Job: close one end of an air-driven bellows pump and take the pull of its four tie rods. Datum: the open mouth on the pump's axis, z outward, y up; mm.

- Mouth on a plastic case Ø230 with a spigot Ø207.7×7; O-ring 216×3
- A moving plate Ø202 stops on the inner wall at z 47, with up to 7.5 kN
- M10 tie rods on a 178 square; their springs, caps Ø34 and a foot bear at z 65
- Air fitting R 3/8 on the axis
- Sensor M12×1 at y 56: nose Ø10, tip at z 48.5, free of metal round it; washer seat at z 60
- Leak probe M8×1 at y −98: seat at z 60, O-ring 8×1.5, electrodes reaching z 48
- Air 0.5 MPa; 8.3 kN a rod; acid fumes; 60 °C; light enough for a hand-lifted pump
- 1,200 a year

A light, stiff cup with a square flange, 1,200 times a year, suits a gravity die casting in aluminium. Milling it from a block would waste two thirds of the metal. A powder coat keeps the fumes off.

The cup's wall is 10.5 mm at the mouth and the flange 14 mm, with 1° of draft and 3 mm fillets. A diagonal cross, 44 mm wide at its root and 4 mm high, stiffens the flange and gives the nuts and foot their seats, so only the cross needs facing there.

As a freely held disc, the 14 mm wall sees 1.24 × 0.5 × 104.5² / 14² = 35 MPa from the air. At the sensor 11.5 mm is left and at the probe 9 mm or less, and the rods add bending, so a proof test must confirm it.

The bore is 209 mm, because the plastic spigot grows by about 1 mm. Recesses 1.5 mm deep let air behind the plate and keep metal off the sensor's tip. The probe stands in a sump at the bottom.

The model, in CadQuery:

```python
"""End case."""

from math import radians, tan
import cadquery as cq

BODY_D = 230
CUP_L = 47
FLANGE_W, FLANGE_T, FLANGE_R = 234, 14, 12
CROSS_W, CROSS_H, CROSS_R, CROSS_SLOPE = 44, 4, 14, 30
DRAFT, CAST_FILLET = 1, 3
TAPER = tan(radians(DRAFT))
SPIGOT_D = 208
FLOOR_R = 3
CUP_BORE = SPIGOT_D + 1  # room for the PP spigot to grow at 60 C
EDGE = 0.5
CASE_RING = (216, 3)
PROBE_RING = (8, 1.5)
GROOVE = {3: (4, 2.3), 2: (2.7, 1.5), 1.5: (2, 1.15)}
TIE_SQUARE = 178
TIE_HOLE = 11
AIR_THREAD = 16.66
SENSOR_D = 12
SENSOR_PITCH = 1
SENSOR_UP = 56
NOSE_D, NOSE_L, NOSE_SEAT_L, NOSE_LEAD = 10, 6.5, 3.6, 0.9  # the sensor's plain nose seals ahead of its thread
RECESS_D, RECESS_L, SENSOR_SPOT_D, SENSOR_SPOT_L = 30, 1.5, 28, 1  # its tip is set flush with the recess
PROBE_D = 8
PROBE_DOWN = 98
PROBE_IN = 9
PROBE_SPOT_D = 18
SUMP_D = 12
END_L = CUP_L + FLANGE_T + CROSS_H
SENSOR_TIP, SENSOR_SEAT = CUP_L + RECESS_L, CUP_L + FLANGE_T - SENSOR_SPOT_L
SENSOR_CORE_Z, SENSOR_TAP_Z = SENSOR_TIP + NOSE_SEAT_L + NOSE_LEAD, SENSOR_TIP + NOSE_L - EDGE


def turned(*points):
    """Revolves an outline of (diameter, z) points."""
    return (
        cq.Workplane("XZ")
        .polyline([(d / 2, z) for d, z in points])
        .close()
        .revolve(360, (0, 0, 0), (0, 1, 0))
    )


def foot(z):
    """Selects the edges at that height, short of the flange blank's rim."""
    reach = 0.75 * FLANGE_W
    return cq.selectors.BoxSelector(
        (-reach, -reach, z - 0.5), (reach, reach, z + 0.5), boundingbox=True
    )


def face_groove(o_ring):
    """Bore, outside and depth of an O-ring's groove."""
    width, depth = GROOVE[o_ring[1]]
    return sum(o_ring) - width, sum(o_ring) + width, depth


def end_case_outside():
    """Cup, flange and raised cross as they are cast."""
    cross_outline = (
        cq.Sketch()
        .rect(1.5 * FLANGE_W, CROSS_W)
        .rect(CROSS_W, 1.5 * FLANGE_W)
        .clean()
        .vertices(cq.selectors.BoxSelector((-CROSS_W, -CROSS_W, -1), (CROSS_W, CROSS_W, 1)))
        .fillet(CROSS_R)
    )
    cross = (
        cq.Workplane("XY", origin=(0, 0, CUP_L + FLANGE_T))
        .transformed(rotate=(0, 0, 45))
        .placeSketch(cross_outline)
        .extrude(CROSS_H, taper=CROSS_SLOPE)
    )
    body = turned((0, 0), (BODY_D, 0), (BODY_D + 2 * TAPER * CUP_L, CUP_L), (0, CUP_L))
    flange_outline = cq.Sketch().rect(FLANGE_W, FLANGE_W).vertices().fillet(FLANGE_R)
    envelope = (
        cq.Workplane("XY", origin=(0, 0, CUP_L))
        .placeSketch(flange_outline)
        .extrude(END_L, taper=DRAFT)
        .mirror("XY", (0, 0, CUP_L), union=True)
    )
    return (
        cq.Workplane("XY", origin=(0, 0, CUP_L))
        .circle(FLANGE_W)
        .extrude(FLANGE_T)
        .union(cross)
        .edges(foot(CUP_L + FLANGE_T))
        .fillet(CAST_FILLET)
        .union(body)
        .edges(foot(CUP_L))
        .fillet(CAST_FILLET)
        .intersect(envelope)
    )


bore, outside, depth = face_groove(CASE_RING)
gland_w, gland_l = GROOVE[PROBE_RING[1]]
core = SENSOR_D - SENSOR_PITCH

cup = (
    cq.Workplane("XY")
    .circle(CUP_BORE / 2)
    .extrude(CUP_L)
    .faces(">Z")
    .edges()
    .fillet(FLOOR_R)
)
groove = cq.Workplane("XY").circle(outside / 2).circle(bore / 2).extrude(depth)
ties = (
    cq.Workplane("XY")
    .rarray(TIE_SQUARE, TIE_SQUARE, 2, 2)
    .circle(TIE_HOLE / 2)
    .extrude(END_L)
)

# recesses let the air behind the plate and keep metal off the sensor's tip
air = turned(
    (0, CUP_L),
    (RECESS_D, CUP_L),
    (RECESS_D, SENSOR_TIP),
    (AIR_THREAD, SENSOR_TIP),
    (AIR_THREAD, END_L),
    (0, END_L),
)
sensor = turned(
    (0, CUP_L),
    (RECESS_D, CUP_L),
    (RECESS_D, SENSOR_TIP),
    (NOSE_D, SENSOR_TIP),
    (NOSE_D, SENSOR_CORE_Z - NOSE_LEAD),
    (core, SENSOR_CORE_Z),
    (core, SENSOR_TAP_Z),
    (SENSOR_D, SENSOR_TAP_Z),
    (SENSOR_D, SENSOR_SEAT),
    (SENSOR_SPOT_D, SENSOR_SEAT),
    (SENSOR_SPOT_D, END_L),
    (0, END_L),
).translate((0, SENSOR_UP, 0))

# the leak probe's electrodes stand in a sump at the foot of the bore
probe = turned(
    (0, 0),
    (SUMP_D, 0),
    (SUMP_D, SENSOR_SEAT - PROBE_IN),
    (PROBE_D, SENSOR_SEAT - PROBE_IN),
    (PROBE_D, SENSOR_SEAT - gland_l),
    (PROBE_D + 2 * gland_w, SENSOR_SEAT - gland_l),
    (PROBE_D + 2 * gland_w, SENSOR_SEAT),
    (PROBE_SPOT_D, SENSOR_SEAT),
    (PROBE_SPOT_D, END_L),
    (0, END_L),
).translate((0, -PROBE_DOWN, 0))

result = (
    end_case_outside()
    .cut(cup)
    .cut(groove)
    .cut(ties)
    .cut(air)
    .cut(sensor)
    .cut(probe)
)
```
